- The vertical hinge pin of a hand lever that unlatches a sliding comb and also serves as the handle to raise it.
- Fork: two lugs with 6 mm holes in line. Their outer faces are 51 mm apart, the inner ones 23.2 mm; the holes' centres are 7 mm from the lugs' edges.
- Lever: between the lugs, on two polymer bushes with 6.02 mm bore, whose middles are 14 mm apart.
- Loads: up to 25 N, up or down, at the lever's knob, 136 mm from the pin; a return spring adds about 100 N across it.
- The lever swings 14 degrees, a few times for each lot of wafers.
- The pin must not work loose, but must come out for cleaning.
- Clean room, wiped with isopropanol, no grease near wafers. Yearly need: 20.

Polymer bushes run dry on smooth steel, so the pin is turned from stainless 303, 5.97 mm across. That slips into the 6 mm lugs by hand.

Raising the comb by the knob is the worst load: 25 N x 136 mm is 3.4 Nm, a pair of about 240 N at the bushes. Even if the lugs bear only at their outer faces, this bends the pin with about 60 MPa, and the spring with about 45 MPa across it. Both are low for this steel.

The shank is 51 mm long, flush with the fork's outer faces. A flat head, 13 mm across and 2 high, rests on the upper lug and stays within its width. The lower end is tapped M4, 8.5 deep, for a button screw and a wide washer. One screw therefore holds the pin, which then draws out upward. But the shank turns freely in the lugs, so under a smooth round head nothing would keep the pin from turning with the screw: it could be neither tightened firmly nor surely undone. The head therefore has a screwdriver slot right across the top, 1.2 mm wide and 1 mm deep, for a 1 mm blade that holds the pin from above while the screw is turned.

A slim taper, 0.25 mm over 2 mm, leads the pin through the bushes without shaving them. The head's edge is chamfered for the hand.

The part in CadQuery (millimetres):

```python
"""Pivot pin."""

import math
import cadquery as cq

THREAD_PITCH = {2.5: 0.45, 3: 0.5, 4: 0.7, 5: 0.8, 6: 1, 8: 1.25, 10: 1}  # M10 is fine
TAP_DRILL = {2.5: 2.05, 3: 2.5, 4: 3.3, 5: 4.2, 6: 5, 8: 6.8, 10: 9}
WASHER_T = {4: 1, 6: 1.6}
PIVOT_D = 6
PIVOT_HEAD_D, PIVOT_HEAD_H = 13, 2
PIVOT_LEAD_IN = 2
PIVOT_SLOT_W, PIVOT_SLOT_DEPTH = 1.2, 1  # a screwdriver holds the pin here while its screw is turned
FORK_H = 51
PIVOT_SCREW_D, PIVOT_SCREW_LENGTH = 4, 8


def thread_depth(d, length, grip):
    """The thread runs a pitch and a half past the screw's tip, to the next half millimetre."""
    return math.ceil(2 * (length - grip + 1.5 * THREAD_PITCH[d])) / 2


def tapped_hole(d, depth):
    """A threaded hole up from the origin, with its tap drill two pitches deeper."""
    thread = cq.Workplane("XY").circle(d / 2).extrude(depth)
    tap_drill = cq.Workplane("XY").circle(TAP_DRILL[d] / 2).extrude(depth + 2 * THREAD_PITCH[d])
    return thread.union(tap_drill)


radius = (PIVOT_D - 0.03) / 2
head_radius = PIVOT_HEAD_D / 2
bottom, shoulder = -FORK_H / 2, FORK_H / 2
top = shoulder + PIVOT_HEAD_H

pin = (
    cq.Workplane("XZ")
    .polyline([
        (0, bottom),
        (radius - 0.25, bottom),
        (radius, bottom + PIVOT_LEAD_IN),
        (radius, shoulder),
        (head_radius, shoulder),
        (head_radius, top - 1),
        (head_radius - 1, top),
        (0, top),
    ])
    .close()
    .revolve(360, (0, 0), (0, 1))
)

depth = thread_depth(PIVOT_SCREW_D, PIVOT_SCREW_LENGTH, WASHER_T[PIVOT_SCREW_D])
slot = cq.Workplane("XY").box(2 * PIVOT_HEAD_D, PIVOT_SLOT_W, 2 * PIVOT_SLOT_DEPTH).translate((0, 0, top))
result = pin.cut(slot).cut(tapped_hole(PIVOT_SCREW_D, depth).translate((0, 0, bottom)))
```
